At each end of its stroke, the piston of a 16 mm air cylinder needs a soft stop.
- The stop sits on the piston's flat face round a hub: neck 9.8 mm, with a 10.6 mm lip from 1.0 to 1.5 mm above the face. It must stay on without glue.
- A flat cover nose, 14 mm across, stands 3 mm from the piston face when the stroke ends.
- Each knock brings 0.09 J while air pushes with 201 N. The hub must not touch the cover.
- Air enters beside the stop and has to start the piston from rest against the cover.
- Greased air, -10 to 60 °C.
- Two per cylinder, 40,000 a year.

Only 1.5 mm of squeeze is available before the hub touches, so the ring must be stiff. I mould it in urethane (TPU), 14 mm outside and 3 mm high. At an estimated 570 N/mm it gives about 1 mm: squeezed by 1.05 mm it would store 0.31 J, against 0.09 J plus 0.21 J of air work. That rate is still to be tested.

A flange 0.95 mm thick with a 9.8 mm bore snaps under the hub's lip. Above it the bore opens to 10.7 mm, clear of the lip.

When the ring rests on the cover, air would press only on the 47 mm² outside it. Four slots, 1.5 mm wide, let it through to the middle.

The slots and the wider bore all open toward one face. One mould half can therefore form the whole ring against a flat plate, with no slides.

The part in OpenSCAD (millimetres):

```openscad
// Bumper. The face that lies on the piston is z = 0.

$fn = 96;

// a bumper snaps behind each lip
HUB_L = 1.5;
HUB_D = 9.8;
HUB_LIP_D = 10.6;
HUB_LIP_L = 0.5;

BUMPER_D = 14;
BUMPER_T = 3;
BUMPER_PLAY = 0.05;
BUMPER_SLOTS = 4;
BUMPER_SLOT_W = 1.5;

flange = HUB_L - HUB_LIP_L - BUMPER_PLAY;
clear = HUB_LIP_D / 2 + BUMPER_PLAY;

module bumper() {
    difference() {
        rotate_extrude()
            polygon([
                [HUB_D / 2, 0],
                [BUMPER_D / 2, 0],
                [BUMPER_D / 2, BUMPER_T],
                [clear, BUMPER_T],
                [clear, flange],
                [HUB_D / 2, flange]
            ]);

        // air reaches the middle of the piston through these slots
        for (i = [0 : BUMPER_SLOTS - 1])
            rotate([0, 0, (i + 0.5) * 360 / BUMPER_SLOTS])
                translate([HUB_D / 2, -BUMPER_SLOT_W / 2, HUB_L])
                    cube([BUMPER_D - HUB_D, BUMPER_SLOT_W, BUMPER_T]);
    }
}

bumper();
```
